An outdoor air-conditioner unit of up to 35 kg stands on two of these, one on each arm of a wall bracket. Lengths are from the rail's middle, heights from the arm's flat top.

- Carry the unit's floor pan, 1 mm steel, whose flat underside is 18 mm above the arm and ends 140 mm either side of the middle. The pan is joined to the rail for good.
- Take an M10 bolt with a 20 mm washer at 160 mm each way, tightened from above, outside the cabinet.
- Bear 350 N, the whole unit's weight, in case one side is set down first.
- Stay within 400 mm of length.
- Withstand rain and road salt without upkeep.
- 400,000 a year.

The rail has to bridge 18 mm under the pan, yet be flat on the arm at the bolts. A hat section pressed from 1.5 mm galvanised DX51D does both. Its crown spot welds to the pan, and the open underside lets an electrode in.

Past 130 mm from the middle the hat ramps down to a closed nose 5.5 mm high, which frees the bolt from the pan's edge. Round each 13 mm hole a dish 21 mm across brings the sheet down onto the arm, so the washer has a flat seat and the bolt clamps steel on steel, with only paint between. The rail ends at 180 mm, which leaves 13.5 mm beyond the hole. Between the dish and the nose's end wall the sheet folds over a gap 7 mm wide at the arm and about 6 mm near the top. A 350 mm rail would leave only 2 mm and 1 mm there, and a tool's edge that thin would soon break. At 360 mm the rail stays within the 400 mm.

If it were held only at its bolts, 350 N in the middle would give 350 × 320 / 4 = 28 N·m. The hat's section modulus is about 560 mm³, so the stress is some 50 MPa, low for this steel.

Bare galvanised sheet does not meet the need for road salt. Even a heavy coat has only some 20 µm of zinc a side, of which salt can take 4 µm or more a year; the cut edges are bare, and the spot welds burn zinc away. So the rail is powder-coated inside and out together with the pan, which covers the cut edges and the weld marks. This comes after welding, since paint would stop the welding current; the pan's designer is asked to have both rails welded on before the pan is painted.

The part in CadQuery (millimetres):

```python
"""Foot rail, powder-coated together with the pan after welding."""

import math

import cadquery as cq

D = 290
RAIL_T = 1.5
PAN_Z = 18
FOOT_Y = 320
FOOT_HOLE = 13
FOOT_SEAT = 10.5
RAIL_L, RAIL_W, HAT_W, NOSE_H = 360, 54, 38, 5.5  # the length leaves the press tool 7 mm between dish and nose


def rail_form(inset):
    """A hat section that ramps down to a nose at each end, with a dished seat for the bolt."""
    base = HAT_W / 2 - 0.8 * inset
    top = base - PAN_Z / math.tan(math.radians(80))
    hat = (
        cq.Workplane("XZ", origin=(0, RAIL_L, 0))
        .polyline([(-base, -inset), (base, -inset), (top, PAN_Z - inset), (-top, PAN_Z - inset)])
        .close()
        .extrude(2 * RAIL_L)
        .edges("|Y and >Z")
        .fillet(4 - inset)
    )

    end, foot, head, rise = RAIL_L / 2 - inset, FOOT_Y / 2 + 5 - inset / 4, D / 2 - 15 - inset / 4, PAN_Z - inset
    half = [(end, -inset), (end, NOSE_H - inset), (foot, NOSE_H - inset), (head, rise)]
    ramp = (
        cq.Workplane("YZ", origin=(-RAIL_W, 0, 0))
        .polyline(half + [(-y, z) for y, z in reversed(half)])
        .close()
        .extrude(2 * RAIL_W)
        .faces("<Y or >Y")
        .edges("|X and >Z")
        .fillet(3 - inset)
    )

    flange = (
        cq.Workplane("XY", origin=(0, 0, -10))
        .rect(RAIL_W + 30, RAIL_L + 30)
        .extrude(10 + RAIL_T - inset)
    )
    form = hat.intersect(ramp).union(flange)

    for y in (-FOOT_Y / 2, FOOT_Y / 2):
        seat = cq.Solid.makeCone(
            FOOT_SEAT + 0.7 * inset, 15 + 0.7 * inset, PAN_Z, cq.Vector(0, y, RAIL_T - inset), cq.Vector(0, 0, 1)
        )
        form = form.cut(cq.Workplane(obj=seat))

    return (
        form.faces("%CONE")
        .edges()
        .filter(lambda edge: edge.BoundingBox().zmin > NOSE_H - inset - 0.1)
        .fillet(2 - inset)
    )


# the flanges end short of the noses
outline = (
    cq.Workplane("XY")
    .rect(RAIL_W, RAIL_L - 5)
    .extrude(PAN_Z)
    .edges("|Z")
    .fillet(7)
    .union(cq.Workplane("XY").rect(HAT_W - 1, RAIL_L).extrude(PAN_Z))
    .cut(cq.Workplane("XY").rarray(1, FOOT_Y, 1, 2).circle(FOOT_HOLE / 2).extrude(PAN_Z))
)

result = rail_form(0).cut(rail_form(RAIL_T)).intersect(outline)
```
